When a robot's base joint overruns, a lug on the turning part hits this stop, which must slide and brake it. The stop sits opposite the zero position and has to let the joint reach 175 degrees both ways.

Heights count from the lower brake lining, sideways sizes from the centre plane, and radii along it. The lug's tip is at radius 130, 10 mm wide, growing to 15 at radius 115; its underside is at height 14 and its tip is 8 high. The stop may occupy radius 119 to 141. Two dry linings, 46 × 20 mm, 11 mm apart and centred at radius 130, grip it 62 mm to the far side. Two M6 screws, at 52 and 72 mm, pass through it, and guide legs 20.4 mm apart straddle it. It slips at 8.5 kN, up to 32 mm either way. Splashes reach it. 300 a year.

A long bar slides in the clamp and an upright nose meets the lug. The bar is 11 mm high and 20 thick, to suit linings and legs. Its slot is the screws' 20 mm spacing plus twice 32 mm of travel plus 6.6 mm for a screw: 90.6 mm.

The nose is 6 mm wide, so the lug touches about 4.6 degrees from dead centre. At 8 mm the joint would stop short of 175. The lug covers 10 mm of the nose's depth at first touch, but only 6.8 mm after 32 mm of slip, as it moves on an arc and the nose on a straight line. If just that width carried 8.5 kN, 5.2 mm above the root, the stress would be 8,500 × 5.2 / (6.8 × 6² / 6) = 1,080 MPa. That calls for hardened steel, and dry friction faces mustn't rust, so I choose stainless 420, hardened, tempered at 200 to 300 °C to about 47 HRC, where it yields at some 1,300 MPa, and left bare.

The profile is laser-cut from plate. The two slipping faces are milled, and the slot is cut afterwards. The nose widens into the bar through 2 mm radii.

The part in build123d (millimetres):

```python
"""Stop block. X runs to the far side from the centre plane, Y up from the lower lining, and Z inward from radius 140."""

from build123d import *

CLEARANCE = {3: 3.4, 4: 4.5, 5: 5.5, 6: 6.6, 8: 9}
STOP_T = 20
STOP_STROKE = 32
STOP_BAR, STOP_NOSE = (6, 118, 11), (6, 13, 22.5)  # reach to the near side, to the far side, height; thick, from, to
STOP_CLAMP_Y = 62
STOP_SCREWS = 20
WAYS = {"+X": ((1, 0, 0), (0, 1, 0)), "-X": ((-1, 0, 0), (0, -1, 0)), "+Y": ((0, 1, 0), (-1, 0, 0)),
        "-Y": ((0, -1, 0), (1, 0, 0)), "+Z": ((0, 0, 1), (1, 0, 0)), "-Z": ((0, 0, -1), (1, 0, 0))}


def face(way, at, centre=(0, 0, 0), turn=0):
    """The plane that looks toward way, at that coordinate, with its origin in line with centre."""
    z_dir, x_dir = WAYS[way]
    plane = Plane([at if n else c for n, c in zip(z_dir, centre)], x_dir, z_dir)
    return Plane(plane.location * Rot(0, 0, turn)) if turn else plane


def prism(plane, sketch, start, end, mode=Mode.ADD, taper=0):
    extrude(plane.offset(start) * sketch, end - start, dir=plane.z_dir, taper=taper, mode=mode)


def oblong(width, height, r, x=0, y=0):
    with BuildSketch() as outline:
        with Locations((x, y)):
            RectangleRounded(width, height, r) if r else Rectangle(width, height)
    return outline.sketch


STOP_TOP = face("+Y", STOP_BAR[2], (STOP_CLAMP_Y, 0, STOP_T / 2), 180)
STOP_SLOT = STOP_SCREWS + 2 * STOP_STROKE + CLEARANCE[6]
STOP_FACED_FROM = STOP_BAR[0] + 2


def stop_blank(stock=0):
    """The stop seen from the front, with stock on the two faces that slip."""
    (near, far, bar), (nose, root, top) = STOP_BAR, STOP_NOSE
    back = [(far, bar + stock), (STOP_FACED_FROM + 2 * stock, bar + stock), (STOP_FACED_FROM, bar)] if stock else [(far, bar)]
    half = [(nose / 2 + root - bar, bar), (nose / 2, root), (nose / 2, top)]
    with BuildSketch() as blank:
        Polygon((-near, -stock), (far, -stock), *back, *half, *[(-x, y) for x, y in half[::-1]], (-near, bar), align=None)
        fillet([v for v in blank.vertices() if abs(v.Y - root) < 0.1], 2)
    return blank.sketch


with BuildPart() as block:
    extrude(stop_blank(), STOP_T, dir=(0, 0, 1))
    prism(STOP_TOP, oblong(STOP_SLOT, CLEARANCE[6], 3), -STOP_BAR[2], 0, Mode.SUBTRACT)

result = block.part
```
